This part joins piston and connecting rod in a single-cylinder petrol engine of 62 mm bore, running at 5,000 rpm.

Measured from the cylinder's centre line, the rod's eye reaches 10.5 mm each way. The piston's two bosses run from 11.9 to 26 mm. All the bores are 16 mm. Wire clips in the bosses stand 52 mm apart, with an inside diameter of 14.6 mm, and must hold the part endways without being pinched.

Peak gas pressure is taken as 40 bar, which makes 12 kN. The bores are aluminium with no bushes, oiled by splash only, and hot. Every gram adds to the engine's shaking. Volume is 5,000 a year.

Two needs pull apart here: stiffness under 12 kN and low mass. A hollow pin answers both. It is 15.98 mm outside with a 10 mm bore, and weighs 49 g where a solid one would weigh 81 g.

Taking the load at the middle of each boss and of each half of the rod's eye, the bending moment is 6 kN × 13.7 mm = 82 Nm. That gives about 240 MPa, which hardened steel carries.

The surface runs directly in aluminium, so it must be hard and smooth. I turn the pin from 16MnCr5, case harden it to 60 HRC and grind the outside. It has 0.02 mm of clearance in the 16 mm bores.

At 51.6 mm long it has 0.4 mm of end play between the clips. Its 3 mm wall gives them a solid face to bear on.

The model, in CadQuery:

```python
"""Piston pin, drawn along Z from one end; the cylinder's centre line crosses it at z = 25.8."""

import cadquery as cq


def sleeve(bore, outside, length):
    return cq.Workplane("XY").circle(outside / 2).circle(bore / 2).extrude(length)


CLIP_Y = 26
PISTON_PIN = (10, 15.98, 2 * CLIP_Y - 0.4)

result = sleeve(*PISTON_PIN)
```
